The gas spring of a centrifuge lid has an eye at each end. At each eye, this part is the bearing between the eye and a steel bracket.

- Eye: steel, bore 8.1 mm, 10 mm thick, 16 mm outside diameter. It must turn freely and must not slide off.
- Bracket: a flat face with a tapped M5 hole through 5 mm plate. The eye runs beside this face.
- Screw: M5 x 16, button head 9.5 mm across and 2.75 mm high. It is tightened fully, should use the whole thread in the plate and should not stick out behind it.
- Load: up to 315 N across the axis, from the spring.
- Motion: about 60° each time the lid opens, at the upper end; a few degrees at the lower end.
- Room: 17 mm from the bracket's face, screw head included.
- The upper one may be splashed with water or detergent.
- Two per machine, so 4,000 a year.

The screw has to be tight while the eye stays loose, so the bush is slightly longer than the eye and takes the clamping itself. From the bracket's face to the flange it measures 10.3 mm, which leaves a 10 mm eye 0.3 mm of end play.

The clamping decides the material. A fully tightened M5 pulls with about 7 kN, and the plain end, a ring of 7.4 mm outside and 5.2 mm inside, has only 21.8 mm² to take it. That is about 320 MPa. Half-hard C360 brass yields at about 310 MPa, so I use hard-drawn C544 phosphor bronze, which yields at about 400 MPa. The friction, 0.15 x 7 kN = 1,050 N, holds the bush against the spring's 315 N. The screw gets thread lock, so that the turning eye doesn't work it loose.

Overall it is 11 mm long. A 16 mm screw then reaches 5 mm into the bracket, exactly the plate's thickness, and the head ends 13.75 mm out, inside the 17 mm allowed.

I turn it from C544 bar, which costs more than brass but also cuts well, runs well against a steel eye and stands splashes of water and detergent. The 8 mm barrel has 0.1 mm of play in the bore. The spring presses on it with 315 N / (8 x 10 mm) = 3.9 MPa, which is light for this bronze.

The flange is 12 mm across and 0.7 mm thick. It overlaps the eye by about 2 mm all round, where the screw head alone would overlap by only 0.7 mm. The bore is 5.2 mm, and a 0.3 mm chamfer on the plain end helps the bush into the eye.

The part in FreeCAD (millimetres):

```python
"""Strut bush. z = 0 is the flange's outer face, under the screw head; the plain end, at z = 11, meets the bracket."""

import FreeCAD as App
import Part
from FreeCAD import Vector

BUSH_BORE = 5.2
BUSH_RIM = 12
STRUT_BUSH = (8, 11, 0.7)  # hard-drawn C544 bronze: the fully tightened screw puts 320 MPa on the plain end


def turned(*points):
    """A solid of revolution about z through (r, z) points."""
    section = Part.makePolygon([Vector(r, 0, z) for r, z in points + points[:1]])
    return Part.Face(section).revolve(Vector(0, 0, 0), Vector(0, 0, 1), 360)


def make_bush(d, length, flange):
    r, rim = BUSH_BORE / 2, BUSH_RIM / 2
    return turned((r, 0), (rim, 0), (rim, flange), (d / 2, flange), (d / 2, length - 0.3), (d / 2 - 0.3, length), (r, length))


result = make_bush(*STRUT_BUSH)
Part.show(result)
```
